- Front door through which the operator watches and reaches a plasma chamber. It lies flush with the cabinet.
- Its bay is 496.5 mm wide, from a fixed post on the left to the next door, and 685 mm high between rails. Positions are from the bay's centre, and back from the cabinet's face.
- Pivots: 6 mm pins from both rails at x = -230.25, 10 mm back. They turn in nylon bushes of 8 mm, whose 2.5 mm thick flanges lie in the gaps above and below the door.
- Catch: under the upper rail at x = 203.25. Its magnet poles, 36 mm wide and reaching 18 mm down, face outward 24 mm back and hold with 60 N. A switch in it stops the machine when the door opens.
- A clear pane of 284 x 424 x 5 mm sits behind the door at its centre and needs 22 mm of lap all round.
- A flush pull with a body of 39.8 x 103.8 mm.
- 40 a year, indoors.

A flat sheet of this size would flap when pulled off a 60 N catch at one corner. So the door is a pan of 1.5 mm DC01 with 20 mm flanges on all four sides, laser cut, folded and powder coated. At 40 a year no press tool pays.

It measures 490.5 x 679 mm, which leaves 3 mm all round. Above and below, the 2.5 mm bush flanges then have 0.5 mm of play.

The pivots are 18 mm from the post. A sharp front corner would swing at √(15² + 10²) = 18.03 mm and rub. The bend's 3 mm outside radius brings that down to 16.9 mm.

A tab folded in from the top flange, 40 mm wide, lies 24 mm behind the face and meets the magnet. The pull's opening is 57 mm from the free edge, so a hand needs 60 x 433.5 / 418.5 = 62 N.

The window is 240 x 380 mm, the pane less its lap.

The part in FreeCAD (millimetres):

```python
"""Chamber door."""

import math
import FreeCAD as App
import Part
from FreeCAD import Vector

X, Y, Z = Vector(1, 0, 0), Vector(0, 1, 0), Vector(0, 0, 1)


def pair(half, about=0):
    """The two values that lie half to either side of about."""
    return (about - half, about + half)


HEIGHT = 1750
TUBE = 40
WAIST_Z, HEAD_Z = 985, HEIGHT - TUBE  # undersides of the rails
UPPER_MULLIONS = (-510, 585)
SHEET, BEND_R, DOOR_DEPTH = 1.5, 1.5, 20
DOOR_GAP = 3
DOOR_SPLIT_X = 5  # between the chamber door and the control door
PIVOT_IN, PIVOT_DEPTH, BUSH_D = 15, 10, 8  # from the hinge edge and from the face
CATCH_IN = 42
STRIKE_W, STRIKE_H, STRIKE_DEPTH = 40, 18, 24  # the tab that a catch pulls on
PULL_W, PULL_H, PULL_IN, PULL_RIM = 48, 112, 57, 4
FRONT_WINDOW_H = 380
WINDOW = (240, FRONT_WINDOW_H)
UPPER = (WAIST_Z + TUBE, HEAD_Z)
ACROSS = (UPPER_MULLIONS[0] + TUBE / 2, DOOR_SPLIT_X + DOOR_GAP / 2)


def prism(corners, along, limits):
    """An outline of corners (u, v) or (u, v, radius), extruded along X (u, v = y, z), Y (x, z) or Z (x, y)."""
    u_dir = Y if along == X else X
    v_dir = Y if along == Z else Z
    points = [along * min(limits) + u_dir * corner[0] + v_dir * corner[1] for corner in corners]
    bends = []
    for i, corner in enumerate(corners):
        point = points[i]
        if len(corner) == 3:
            r = corner[2]
            before = (points[i - 1] - point).normalize()
            after = (points[(i + 1) % len(points)] - point).normalize()
            middle = point + (before + after) * (r * (1 - math.sqrt(0.5)))
            bends.append((point + before * r, middle, point + after * r))
        else:
            bends.append((point,))
    edges = []
    for i, bend in enumerate(bends):
        edges.append(Part.LineSegment(bends[i - 1][-1], bend[0]).toShape())
        if len(bend) == 3:
            edges.append(Part.Arc(*bend).toShape())
    return Part.Face(Part.Wire(edges)).extrude(along * abs(limits[1] - limits[0]))


def folded(path, t, along, limits):
    """Sheet of thickness t on the left of a path with square bends to the left, extruded like a prism."""
    points = [Vector(x, y, 0) for x, y in path]
    lefts = [Z.cross((b - a).normalize()) for a, b in zip(points, points[1:])]
    start, end = points[0] + lefts[0] * t, points[-1] + lefts[-1] * t
    near, far = [path[0]], [(start.x, start.y)]
    for point, before, after in zip(points[1:], lefts, lefts[1:]):
        inner = point + (before + after) * t
        near.append((point.x, point.y, BEND_R + t))
        far.append((inner.x, inner.y, BEND_R))
    return prism([*near, path[-1], (end.x, end.y), *far[::-1]], along, limits)


def strike(flange, along, middle):
    """A tab folded in from the edge of a pan's flange, which lies that far from the pan's middle."""
    path = [(flange - STRIKE_H, -STRIKE_DEPTH), (flange, -STRIKE_DEPTH), (flange, -2 * (BEND_R + SHEET))]
    return folded(path, SHEET, along, pair(STRIKE_W / 2, middle))


def pan(width, height, depth=DOOR_DEPTH):
    """A sheet with its face on z = 0 and four flanges folded back."""
    corner = BEND_R + SHEET
    sides = folded([(width / 2, -depth), (width / 2, 0), (-width / 2, 0), (-width / 2, -depth)], SHEET, Y, pair(height / 2 - corner))
    ends = folded([(height / 2, -depth), (height / 2, 0), (-height / 2, 0), (-height / 2, -depth)], SHEET, X, pair(width / 2 - corner))
    return sides.fuse(ends).removeSplitter()


def opening(size, at=(0, 0), r=2):
    (x1, x2), (y1, y2) = pair(size[0] / 2, at[0]), pair(size[1] / 2, at[1])
    return prism([(x1, y1, r), (x2, y1, r), (x2, y2, r), (x1, y2, r)], Z, (-SHEET, 0))


width = ACROSS[1] - ACROSS[0] - 2 * DOOR_GAP
height = UPPER[1] - UPPER[0] - 2 * DOOR_GAP

leaf = pan(width, height)
leaf = leaf.cut(Part.makeCylinder(BUSH_D / 2, height, Vector(PIVOT_IN - width / 2, height / 2, -PIVOT_DEPTH), -Y))
leaf = leaf.cut(opening((PULL_W - 2 * PULL_RIM, PULL_H - 2 * PULL_RIM), (width / 2 - PULL_IN, 0)))
leaf = leaf.fuse(strike(height / 2, X, width / 2 - CATCH_IN))
leaf = leaf.cut(opening(WINDOW))

result = leaf.removeSplitter()
Part.show(result)
```
